This piece closes a folding quadcopter from below; we need 60,000 a year. Coordinates: x from the centreline, y rearward, z above ground.

Its edge meets the top cover at z 46.8 back to y -44, and from there down to z 39.6 at y -19.1. Then it lies at z 41.5 as far as y 9, under the front arms, which turn over it with their undersides at z 41.7. Behind that it meets the frame: from z 33.5 at y 9.5 to 31.5 at y 63, and from z 14.4 at y 67 to 17.5 at the tail; the rear arms turn over the sides of this last stretch. The frame's deck, at z 46.3, roofs the nose.

It steadies four 4 mm hinge axles, tapped M2, ending at (±32.5, -4, 39.7), upright, and (±27, 85.7, 14.3), tops 5.5° forward. Each brings up to 0.235 N m, and an 11 mm spring washer in a 0.7 mm gap presses 40 N on the piece.

Frame bosses, 4.2 mm wide, take 2 mm thread-forming screws at (±31, -17, 42.6), (±19.8, 4.3, 40.2), (±17, 58, 28) and (±8.5, 92, 28).

The rear arms stop here, open at 25° behind sideways and folded 106° forward of that. Folded, their rotors lie under the front axles, as high as z 35 there. Beside each rear axle a detent leaf hangs on two frame pegs, at (±20.4, 72.9) and (±15.7, 93.4); this piece keeps it from dropping below z 16.6.

A camera sweeps a 25.5 mm radius about x 0, z 22.5, ahead of y -25; its mount leaves rearward at z 33, 30 mm wide, and its leads pass below that, down to z 20.7 and within 10 mm of the centreline. Another looks down at (0, 62). A microSD card enters from the right at y 32, z 26. Rubber pads, 7 x 1.5 mm, stand under (±8.5, 92).

A large, thin cover with this many seats is a moulding; ABS is tough enough for landings. Walls are 1.2 mm, and 1.0 mm behind the panel sunk into each flank.

Each axle's foot sits 1.3 mm deep in a tapered seat, with an M2 screw from below, so the seat takes the side load and the screw only pulls. Ribs run from the front seats to the nearest screw towers and carry the hinge moment there. Behind each rear axle, a ribbed heel with a raised lip stops the open arm; a lip on the jaw's front wall stops the folded one.

Frame bosses sink 1 mm into the screw towers, which locates the cover. The rear two towers run down to z 1.5 and become the feet.

Two closed jowls flank the camera's bay, 56.4 mm wide, and a slot in its back wall lets the mount through. The floor has a 7 mm window for the lower camera and 18 vents. The card slot faces sideways and needs a slide.

The model, in build123d:

```python
"""Belly."""

import math
from collections import namedtuple
from functools import cache
from build123d import *

WALL, DRAFT, SEAM, SHUT = 1.2, 0.7, 0.1, 3.5  # SHUT: the lean of faces on which the halves of a mould close
SIDES = (1, -1)  # left, right
Thread = namedtuple("Thread", "d pilot clear head boss")
LARGE = Thread(2, 1.6, 2.2, 4.2, 4.2)
TAIL_Y = 98.7
HALF_WIDTH = 24
NOSE = [(22.5, -53.5, 12), (38.3, -43.2, 6), (39, 3, 4)]
TAIL = [(HALF_WIDTH, 92, 4), (15, TAIL_Y, 8)]
RIM_Z = 46.8
DECK_Z = 46.3
SHOULDER_Z = 51.5
SKIRT = [(-70, RIM_Z), (-44, RIM_Z), (-19.1, 39.6), (-18.4, SHOULDER_Z), (40, SHOULDER_Z)]  # lower edge of the top cover, which this piece meets at the nose, (y, z)
BELLY_Z, CHINE_Z, BULKHEAD_Y = 10.3, 12, 9.5
CHIN, CHIN_R, NOSE_CORNER, BILGE_END = (31, -30.8, 30.2), 2.4, (*NOSE[1][:2], 46.1), (23.7, 54, 18)
JOWL_FRONT, JOWL_SIDE = [CHIN, NOSE_CORNER, (*NOSE[0][:2], 46.2)], [CHIN, NOSE_CORNER, (38.6, -19.1, 38.8)]
RAMP = [CHIN, (0, -5.2, BELLY_Z), (20, -5.2, BELLY_Z)]
BILGE, RUN_OUT = [BILGE_END, (16.6, 0, BELLY_Z), (16.6, 63, BELLY_Z)], [BILGE_END, (16.6, 63, BELLY_Z), (23.7, 71.5, BELLY_Z)]
JOWL_REAR, HINGE_FLOOR = [(35.5, -21.8, 33.5), (30.2, -17.2, 33.5), (23.7, -14.4, 18)], [(38.4, 0, 38.4), (38.4, 9, 38.4), (23.7, 0, 33.1)]
CHIN_PLAN = [*NOSE[:2], (38.9, -0.5, 7), (22.5, 9.9, 0)]
CAMERA_BAY, BAY_SLOT = [(28.2, -60, 0), (28.2, -30, 4), (23, -16.6, 2)], [(17.3, 50, 0), (16.1, 31.6, 1), (11.3, 31.6, 1), (10.6, 20.2, 1)]  # the mount closes the slot in its back
PANEL, PANEL_DEPTH = [(11, 45), (49.5, 45), (57.5, 12), (11, 12)], 0.2  # sunk panel in each flank of the belly, (y, z)
Arm = namedtuple("Arm", "pivot tilt angle length eye height rows neck screws fold")  # height: the eye's; neck: how many rows have thicker walls
FRONT = Arm((32.5, -4, 41.7), 0, -41.5, 123.5, 6.4, 9.2,
            ((0, 0, -6.3, 6.3, 0, 9.2), (17, 26, -6.3, 7.3, 0, 9.2), (22, 33, -6.3, 9.4, 0, 11.8), (106, 106, -6.3, 8.2, 0, 14),
             (111.5, 111.5, -6.3, 7.8, 0, 8.6), (117, 117, -6.3, 7.6, 0, 8.6)), 2, ((13, 2), (96, 3)), 130)
REAR = Arm((27, 85.5, 16.3), 5.5, 25, 99, 6.9, 8.7,
           ((0, 0, 0, 6.4, 0, 10.6), (6, 6, 0, 8.2, 0, 10.6), (12.3, 12.3, 0, 8.2, 0, 10.6), (19.6, 19.6, -0.4, 8.4, -3.3, 10.6),
            (81, 81, -3.3, 5.5, -3.3, 11.2), (87, 87, -6.2, 6.4, -4.3, 6.7), (92.5, 92.5, -9.4, 9.4, -4.3, 7.2)), 3, ((27, 4.1), (60, 2.5)), -106)
AXLE_D = 4
AXLE_FOOT = 1.3
AXLE_BOSS = 7
PIVOT_DRAFT = 6
HINGE_SEAT = 1.1
PLAY = 0.2
WASHER_GAP = 0.7
JAW, JAW_FOOT = [(HALF_WIDTH, 69.8, 0), (34.4, 82.2, 7.2), (34.4, 93, 7.2), (22.65, 93, 0)], [(33.2, 80.8, 6.6), (33.2, 93, 7.2)]  # the jaw's end tapers to its foot
JAW_LIP, LIP_H = [(21, 70.7), (29.35, 70.7), (28.5, 76), (28.1, 77.2), (21, 77.2)], 1.7  # the lip on its front wall stops the folded arm
HEEL = [(3, 0, 0), (6.2, 0, 0), (7, 2.2, 3), (12, 6.6, 2), (12, 11.2, 1.2), (-4.2, 12.6, 0), (-3, 5, 0)]
HEEL_LIP, HEEL_RIB = [(6, 8.2), (14, 8.2), (14, 13), (3, 13)], [(4, 1, 0), (5.8, 1, 0), (5.8, 10.8, 0.6), (4, 10.8, 0.6)]
HEEL_TIE = [(2, -1), (7, -1), (7, 5), (4, 5), (2, 2)]
HEEL_Z, HEEL_RIB_Z = 15, 12  # undersides of the heel and its rib
DETENT_SPAN = 21
DETENT_H = 4.6
DETENT_GAP = 2.3
SHOULDER_SCREWS = [(s * 31, -17) for s in SIDES]
SHOULDER_TIP = 42.6
FRONT_TOWERS, FRONT_TOWER_Z, SPIGOT_DEPTH = [(s * 19.8, 4.3) for s in SIDES], 40.2, 1
TOWERS, FEET, TOWER_Z, FOOT_H = [(s * 17, 58) for s in SIDES], [(s * 8.5, 92) for s in SIDES], 28, 1.5
VIDEO_AT = (0, 32, 27)
FLOW_Y = 62


def both(half):
    """A plan that is the same on both sides."""
    return [*half, *[(-x, y, r) for x, y, r in reversed(half)]]


def box_plan(x0, x1, y0, y1, r=0):
    return [(x0, y0, r), (x1, y0, r), (x1, y1, r), (x0, y1, r)]


def outline(points, inset=0.0):
    """A face through corners (x, y, radius), with its edges moved in by inset."""
    points = [(*p, 0)[:3] for p in points]
    if sum(a[0] * b[1] - b[0] * a[1] for a, b in zip(points, points[1:] + points[:1])) < 0:
        points = points[::-1]
    corners = []
    for a, b, c in zip(points[-1:] + points[:-1], points, points[1:] + points[:1]):
        come, go = (Vector(b[:2]) - Vector(a[:2])).normalized(), (Vector(c[:2]) - Vector(b[:2])).normalized()
        at = Vector(b[:2]) + Vector(0, 0, 1).cross(come + go) * (inset / (1 + come.dot(go)))
        turn = math.atan2(come.cross(go).Z, come.dot(go))
        r = max(b[2] - math.copysign(1, turn) * inset, 0.25) if b[2] else 0
        run = r * abs(math.tan(turn / 2))
        corners.append((at - come * run, at + (go - come).normalized() * r * (1 / math.cos(turn / 2) - 1), at + go * run, r))
    edges = []
    for (start, middle, end, r), following in zip(corners, corners[1:] + corners[:1]):
        if r:
            edges.append(Edge.make_three_point_arc(start, middle, end))
        edges.append(Edge.make_line(end, following[0]))
    return Face(Wire(edges))


def lean(height, draft=DRAFT):
    return abs(height) * math.tan(math.radians(draft))


def prism(points, z0, z1, draft=DRAFT, inset=0.0, plane=Plane.XY):
    """The outline at z0, drawn to z1, where it is narrower by its draft."""
    ends = [plane.offset(z) * outline(points, i).outer_wire() for z, i in ((z0, inset), (z1, inset + lean(z1 - z0, draft)))]
    return Solid.make_loft(ends, ruled=True)


def block(x0, x1, y0, y1, z0, z1):
    return Solid.make_box(abs(x1 - x0), abs(y1 - y0), abs(z1 - z0), Plane((min(x0, x1), min(y0, y1), min(z0, z1))))


def post(d, z0, z1, at=(0, 0), draft=DRAFT, plane=Plane.XY):
    """A boss or a core pin of diameter d at z0, narrower at z1."""
    foot = Plane(plane.from_local_coords((*at, z0)), x_dir=plane.x_dir, z_dir=plane.z_dir * math.copysign(1, z1 - z0))
    if not draft:
        return Solid.make_cylinder(d / 2, abs(z1 - z0), foot)
    return Solid.make_cone(d / 2, d / 2 - lean(z1 - z0, draft), abs(z1 - z0), foot)


def pin(d, z0, z1, at=(0, 0), plane=Plane.XY):
    return post(d, z0, z1, at, 0, plane)


def below(profile, drop=0.0, x=(-70, 70)):
    """All that lies under a side view's line of (y, z)."""
    line = [(y, z - drop) for y, z in profile]
    return prism([*line, (line[-1][0], -30), (line[0][0], -30)], *x, 0, plane=Plane.YZ)


def rib(a, b, z0, z1, thickness=WALL, draft=DRAFT):
    """An upright rib from a to b in plan, thinner at z1."""
    across = Vector(0, 0, 1).cross(Vector(b) - Vector(a)).normalized() * thickness / 2
    return prism([tuple(p)[:2] for p in (Vector(a) - across, Vector(b) - across, Vector(b) + across, Vector(a) + across)], z0, z1, draft)


def beyond(corners, inset=0.0):
    """All that lies under a sloping facet through three corners; inset moves the facet up."""
    a, b, c = (Vector(corner) for corner in corners)
    normal = (b - a).cross(c - a).normalized()
    normal *= -math.copysign(1, normal.Z)
    facet = Plane(a - normal * inset, z_dir=normal)
    return Solid.make_box(400, 400, 200, facet.shift_origin(facet.from_local_coords((-200, -200, 0))))


def eased(shape, where, turn=55, radius=WALL / 2, hollow=False):
    """The shape with those of its corners (or hollows) rounded that turn by more than so many degrees, and whose middle lies where asked."""
    solid, edges = shape.solid(), []
    faces = [(face, face.edges()) for face in solid.faces()]
    for edge in solid.edges().filter_by(lambda edge: where(edge.center())):
        normals = [face.normal_at(edge @ 0.5) for face, border in faces if edge in border]
        if normals[0].get_angle(normals[-1]) > turn and solid.is_inside(edge @ 0.5 + (normals[0] - normals[-1]).normalized() * 0.02) == hollow:
            edges.append(edge)
    return solid.fillet(radius, edges)


def handed(shape, side):
    return shape if side > 0 else shape.mirror(Plane.YZ)


def paired(shape):
    return [handed(shape, side) for side in SIDES]


def cut(*tools):
    add(list(tools), mode=Mode.SUBTRACT)


ALONG_Y = Plane(origin=(0, 0, 0), x_dir=(1, 0, 0), z_dir=(0, -1, 0))  # sketches in (x, z); heights run toward the nose


def hinge(arm, side=1):
    """Where an arm's own frame lies: z along its hinge, x toward its motor."""
    x, y, z = arm.pivot
    return Pos(side * x, y, z) * Rot(X=arm.tilt) * Rot(Z=heading(arm, side))


def heading(arm, side):
    return arm.angle if side > 0 else 180 - arm.angle


def detent_angle(arm):
    """Where the detent presses, in the body's plan."""
    return 193 if arm.tilt else 180


def detent_place(arm, side):
    """x points from the leaf to the hinge."""
    x, y, z = arm.pivot
    turn = detent_angle(arm) if side > 0 else 180 - detent_angle(arm)
    return Pos(side * x, y - lean(DETENT_H / 2 + 0.3, arm.tilt), z - 0.2 + 0.5 * bool(arm.tilt)) * Rot(Z=turn + 180) * Pos(-arm.eye - DETENT_GAP, 0, 0)


def detent_pegs(arm):
    return [tuple((detent_place(arm, side) * Pos(0, end * DETENT_SPAN / 2)).position) for side in SIDES for end in SIDES]


def rear_plane(z, ys=(67, 120)):
    """(y, z) points of a plane square to the rear hinges, z above the eye's underside."""
    _, y0, z0 = REAR.pivot
    tilt = math.radians(REAR.tilt)
    return [(y, z0 + z / math.cos(tilt) + (y - y0) * math.tan(tilt)) for y in ys]


WAIST = [(-18.8, 41.5), (BULKHEAD_Y - 0.5, 41.5), (BULKHEAD_Y, 33.5), (63, 31.5), *rear_plane(-0.1)]  # seam of frame and belly, (y, z)
BELLY_RIM = [(y + math.copysign(SEAM, -y) * (-20 < y < 10), z - 0.05) for y, z in (*SKIRT[:3], *WAIST)]
BAY_RIM = [(y, z - 0.05) for y, z in ((-70, DECK_Z), (-18.7, DECK_Z), (-18.3, WAIST[0][1]), (0, WAIST[0][1]))]  # the walls of the camera's bay rise to the deck


def under_rear_plane(z):
    return below(rear_plane(z, (55, 110)))


BELLY = [(HALF_WIDTH, -30, 0), *JAW, TAIL[1]]


def chin_facets(inset=0.0):
    """All that lies above the ramp, the jowls' faces and the bilges, which run out toward the jaws."""
    under = lambda facet: beyond(facet, inset)
    with BuildPart() as form:
        add(block(-60, 60, -58, 80, 5, 49))
        cut(under(RAMP), *[shape for facet in (JOWL_FRONT, JOWL_SIDE, BILGE) for shape in paired(under(facet))])
        sloping = [face for face in form.faces() if -0.95 < face.normal_at().Z < -0.05]
        fillet([edge for edge in form.edges() if abs(edge.center().X) > 1 and sum(edge in face.edges() for face in sloping) == 2], CHIN_R - inset)
        add(block(-40, 40, 50, 105, 5, 48).cut(*paired(under(RUN_OUT))))
    return form.part


@cache
def tub(inset=0.0):
    """The belly's outer form, with its chin and the rear forks' jaws; inset gives the room in it."""
    chine, top, jaw_z, foot = CHINE_Z + inset * 0.4, DECK_Z + 1, REAR.pivot[2] + 2, [*BELLY[:2], *JAW_FOOT, *BELLY[4:]]
    sections = [Pos(0, 0, z) * outline(both(plan), inset + 0.38 - lean(z - chine) + bevel).outer_wire()
                for plan, z, bevel in ((foot, BELLY_Z + inset, chine - BELLY_Z - inset), (foot, chine, 0), (BELLY, jaw_z, 0), (BELLY, top, 0))]
    with BuildPart() as form:
        add(prism(both(CHIN_PLAN), top, CHINE_Z + 2, inset=inset + 0.02))
        cut(*paired(beyond(JOWL_REAR, inset) & beyond(HINGE_FLOOR, inset)))
        add(Solid.make_loft(sections, ruled=True))
        add(chin_facets(inset), mode=Mode.INTERSECT)
    return form.part


def camera_bay(wall=0.0):
    """The camera's room between the jowls."""
    return prism(both(CAMERA_BAY), RIM_Z, BELLY_Z, -1, -wall)


def bay_slot():
    return prism(both(BAY_SLOT), 8, 19, 0, plane=ALONG_Y)


def belly_room(inset):
    return tub(inset).cut(camera_bay(inset))


def under_rim():
    """All that lies under the belly's upper edge: it rises into the rear arms' stops, and drops under the deck and the front hinges' washers."""
    x, _, z = FRONT.pivot
    lips = [*paired(prism(JAW_LIP, 14.5, 20, SHUT) & under_rear_plane(LIP_H)), *paired(under_rear_arm(HEEL_LIP, 16.9, 20.2, SHUT))]
    deck, washer = prism(both(NOSE), BAY_RIM[0][1], RIM_Z + 1, -SHUT, WALL + SEAM), prism(box_plan(x - 5.8, 75, -21, 12), z - WASHER_GAP, z + 1, -SHUT)
    return below(BELLY_RIM).fuse(*lips).cut(deck, *paired(washer))


def under_rear_arm(plan, z0, z1, draft=DRAFT):
    return prism(plan, z0, z1, draft).moved(Pos(REAR.pivot[:2]) * Rot(Z=REAR.angle))


def belly_openings():
    vents = [prism(box_plan(s * 3, s * 12, y - 0.8, y + 0.8, 0.7), BELLY_Z - 1, BELLY_Z + 2, 0) for s in SIDES for y in range(8, 50, 5)]
    return [*vents, pin(7, BELLY_Z - 1, BELLY_Z + 2, (0, FLOW_Y))]


def card_slot():
    return prism(box_plan(VIDEO_AT[1] - 6.2, VIDEO_AT[1] + 6.2, VIDEO_AT[2] - 1.9, VIDEO_AT[2] + 0.1, 0.5), -40, -21.5, 0, plane=Plane.YZ)


def towers():
    """Place and top of each screw tower; the frame's boss is spigoted into it."""
    return [*((at, TOWER_Z) for at in TOWERS + FEET), *((at, FRONT_TOWER_Z) for at in FRONT_TOWERS)]


HINGE_SCREW_Z = -WASHER_GAP - AXLE_FOOT - HINGE_SEAT


def shoulder_seats():
    return [(at, SHOULDER_TIP) for at in SHOULDER_SCREWS]


def tower_bores():
    return [*(post(LARGE.head + 0.1, z - WALL, -1, at, -DRAFT) for at, z in towers() + shoulder_seats()),
            *(post(4.4, HINGE_SCREW_Z, -9, draft=-arm.tilt - 0.5).moved(hinge(arm, s)) for arm in (FRONT, REAR) for s in SIDES)]


def axle_seat(arm, side):
    """The belly's tapered seat for an axle's foot."""
    return post(AXLE_D + 0.04, -WASHER_GAP - AXLE_FOOT, 0, draft=-PIVOT_DRAFT).moved(hinge(arm, side))


def washer_room(side):
    return post(11.3, -WASHER_GAP, 1, draft=-PIVOT_DRAFT).moved(hinge(REAR, side))


def flank_panel(side):
    return prism(PANEL, side * 15, side * 30, 0, plane=Plane.YZ).cut(prism(both(BELLY), 10, 45, -DRAFT, 0.38 + PANEL_DEPTH + lean(CHINE_Z - 10)))


@cache
def make_belly():
    x, y, z = FRONT.pivot
    seat_z, inner = z - WASHER_GAP, belly_room(WALL / 2)
    form, room = (eased(tub(inset), lambda at: at.Z < SHOULDER_TIP, 45, inset + WALL / 2, hollow=True) for inset in (0, WALL))
    with BuildPart() as belly:
        add([form, *paired(under_rear_arm(HEEL, 21, HEEL_Z)), *paired(under_rear_arm(HEEL_RIB, HEEL_Z + 0.5, HEEL_RIB_Z))])
        cut(eased(room, lambda at: at.Z < BELLY_Z + WALL + SEAM, 35), *[flank_panel(s) for s in SIDES])
        add(under_rim(), mode=Mode.INTERSECT)
        add(camera_bay(WALL) & tub(WALL / 2) & below(BAY_RIM))
        cut(camera_bay(), bay_slot())
        # room for the rear hinges' washers, a boss for each axle, and ribs from the front ones to the nearest screws
        for s, *screws in zip(SIDES, SHOULDER_SCREWS, FRONT_TOWERS):
            cut(washer_room(s))
            add([post(AXLE_BOSS + 0.6, seat_z, 30, (s * x, y), -DRAFT) & inner, *(rib((s * x, y), at, seat_z - 0.9, 30, 1, -DRAFT) & inner for at in screws)])
            add(post(AXLE_BOSS + 0.2, BELLY_Z + WALL / 2, 19, (s * REAR.pivot[0], REAR.pivot[1] + 0.3)) & under_rear_plane(-WASHER_GAP))
            add(handed(under_rear_arm(HEEL_TIE, BELLY_Z, 19) & under_rear_plane(-WASHER_GAP - PLAY) & inner, s))
            cut(*[shape for arm in (FRONT, REAR) for shape in (axle_seat(arm, s), pin(LARGE.clear, -6, 0).moved(hinge(arm, s)))])
        add([post(3, z, BELLY_Z, (x, y), -DRAFT) & inner for x, y, z in detent_pegs(REAR)])  # these keep the rear detents on their pegs
        # screw towers, of which the rear two are the feet
        floor, lip, seats = BELLY_Z + WALL / 2, SPIGOT_DEPTH, towers() + shoulder_seats()
        add([post(LARGE.head + 2.4, z + lip, BELLY_Z, at, -DRAFT) & inner for at, z in seats if at not in FEET])
        add([shape for at in FEET for shape in (post(LARGE.head + 2.4, TOWER_Z + lip, floor, at, -DRAFT), post(7.4, FOOT_H, floor + 0.2, at, -DRAFT))])
        cut(*[post(LARGE.boss + 0.05, z, z + 2 * lip, at, -5) for at, z in seats], *tower_bores())
        cut(*[pin(LARGE.clear, z - 2, z + 1, at) for at, z in seats])
        cut(*belly_openings(), card_slot())  # vents, flow camera's window and microSD slot
    return belly.part


result = make_belly()
```
